A lift frame has its upper cross member behind its uprights, not between them. This part joins that member to the right-hand upright's top block.

Datum: the centre line of the upright, which is 50 mm deep, and the top face of its block, which is 86 mm deep.
- Block: M5 threads 10 mm ahead of and 10 mm behind the centre line, 12.5 mm down, and one on the line, 38.7 mm down. This last one is in the block's spigot, inside the upright; the upright's 2 mm wall is flush with the block's outer side and has a 5.5 mm hole there.
- Cross member: its end is flush with the block's outer side and covers 65 to 90 mm behind the line. It has M5 threads 77.5 mm behind, 19.5 and 32.5 mm down.
- A fixed mast ends 53 mm below the datum face when the lift is down. Stay above it.

Cords pull the cross member down with 420 N at this side, 45 mm behind the centre line. Two needed a year, one for each machine.

The block, the upright and the cross member's end are flush on the outside, so a flat plate does the job. I cut it by laser from 6 mm 6061: 115 mm long and 51 mm high, with 6 mm corner radii. It reaches from the upright's front to the cross member's back, and its lower edge stays 2 mm above the mast.

The pull makes a moment of 420 N x 45 mm = 18.9 N m on the three block screws. The lowest one is worst loaded, with about 520 N in shear, which is little for an M5 screw. Two screws at the cross member keep it from rolling, and they carry more. The pull is 32.5 mm ahead of them: 420 N x 32.5 mm = 13.65 N m, which is 1050 N on each at 13 mm apart, or about 1070 N with their share of the pull itself. An M5 screw bears that easily too.

The holes are 5.5 mm and countersunk to 11.2 mm on the outer face, so the heads sit flush. The countersink is 2.85 mm deep, which leaves more than half of the plate as a straight hole. Drilling follows the laser, since the countersinks need a second operation anyway.

CAD program (FreeCAD, mm):

```python
"""Right stage plate. The upright's centre line is on x = 0 and the top face of its block on y = 964; z points outward."""

import FreeCAD as App
import Part
from FreeCAD import Vector

TUBE_W = 25
TUBE_D = 50
PLATE = 6
CLEAR = {3: 3.4, 4: 4.5, 5: 5.5, 6: 6.6}
SINK = 11.2
GRID = 26.2
FIRST_TOP_Z = 951.5
FIRST_BAR_Z = 938
RIG = 45  # chain and cords behind the mast's middle
BAR_FRONT = 2 * RIG - TUBE_D / 2
BAR_AT, BAR_BACK = BAR_FRONT + TUBE_W / 2, BAR_FRONT + TUBE_W
BAR_END_SCREW = 6.5
SIDE_SCREWS = [(-10, 0), (10, 0), (0, GRID)]  # in a top block, measured down from its middle


def outline(points, z):
    corners = [Vector(x, y, z) for x, y in points]
    return Part.Face(Part.makePolygon(corners + corners[:1]))


def through(points, d):
    return [Part.makeCylinder(d / 2, 2 * PLATE, Vector(x, y, -PLATE)) for x, y in points]


def countersink(points, d, mouth, side):
    depth = (mouth - d) / 2
    z = side * (PLATE / 2 - depth)
    return [Part.makeCone(d / 2, mouth / 2, depth, Vector(x, y, z), Vector(0, 0, side)) for x, y in points]


def side_screws(block_z, bar_z):
    return [(y, block_z - down) for y, down in SIDE_SCREWS] + [(-BAR_AT, bar_z + s * BAR_END_SCREW) for s in (-1, 1)]


def side_plate(points, block_z, bar_z, side):
    """Drawn with x forward and y up, and countersunk on the outer face of its side."""
    screws = side_screws(block_z, bar_z)
    plate = outline(points, -PLATE / 2).extrude(Vector(0, 0, PLATE))
    plate = plate.makeFillet(6, [e for e in plate.Edges if abs(e.Vertexes[0].Z - e.Vertexes[-1].Z) > PLATE / 2])
    for tool in through(screws, CLEAR[5]) + countersink(screws, CLEAR[5], SINK, side):
        plate = plate.cut(tool)
    return plate


side = 1

top, low = FIRST_TOP_Z + TUBE_W / 2, FIRST_BAR_Z - TUBE_D / 2

result = side_plate([(TUBE_D / 2, top), (-BAR_BACK, top), (-BAR_BACK, low), (TUBE_D / 2, low)], FIRST_TOP_Z, FIRST_BAR_Z, side)
Part.show(result)
```
